Each end of a servo motor's rotor needs a plate that holds the pack of steel sheets and covers the ends of the magnets. The balancer also drills into it to take weight off.

The shaft's seat is 45.05 mm across and 76.5 mm long. The pack fills 70 mm of it, and two plates share the rest. The pack's core is 102 mm across; the magnets on it reach 110 mm. The rotor turns in a 112 mm bore at up to 5,000 rpm and reaches 110 °C. The plate must stay tight on the steel shaft at that heat, and must not lead the magnets' field from pole to pole. It is pushed on from one end. With two in a motor, we need 40,000 a year.

The plate touches the magnets' ends, so steel would short their field. Aluminium 5052 doesn't, and it drills easily for balancing.

Two plates share 6.5 mm, so each is 3 mm thick. At 108 mm across, it covers 3 of the magnets' 4 mm and keeps 2 mm a side from the stator's bore.

Heat loosens aluminium on steel: 45 × 12e-6 × 90 K = 0.05 mm. I therefore make the bore 44.96 mm, which is 0.09 mm tight when cold and still 0.04 mm at 110 °C. A stamped hole isn't that exact. The disc is blanked with a smaller hole, which is then bored to size. One edge of the bore has a 0.6 mm chamfer to start the plate on its seat.

CAD program (OpenSCAD, mm):

```openscad
// End plate.

$fn = 192;

end_plate_d = 108;
end_plate_t = 3;
end_plate_lead_in = 0.6;
core_seat_d = 45;
core_fit = 0.05;
end_plate_fit = 0.09;  // of which the aluminium keeps 0.04 at 110 C
end_plate_bore = core_seat_d + core_fit - end_plate_fit;

// Without the holes that balancing drills into it
module end_plate() {
    rotate_extrude()
        polygon([
            [end_plate_bore / 2, 0],
            [end_plate_d / 2, 0],
            [end_plate_d / 2, end_plate_t],
            [end_plate_bore / 2 + end_plate_lead_in, end_plate_t],
            [end_plate_bore / 2, end_plate_t - end_plate_lead_in]
        ]);
}

end_plate();
```
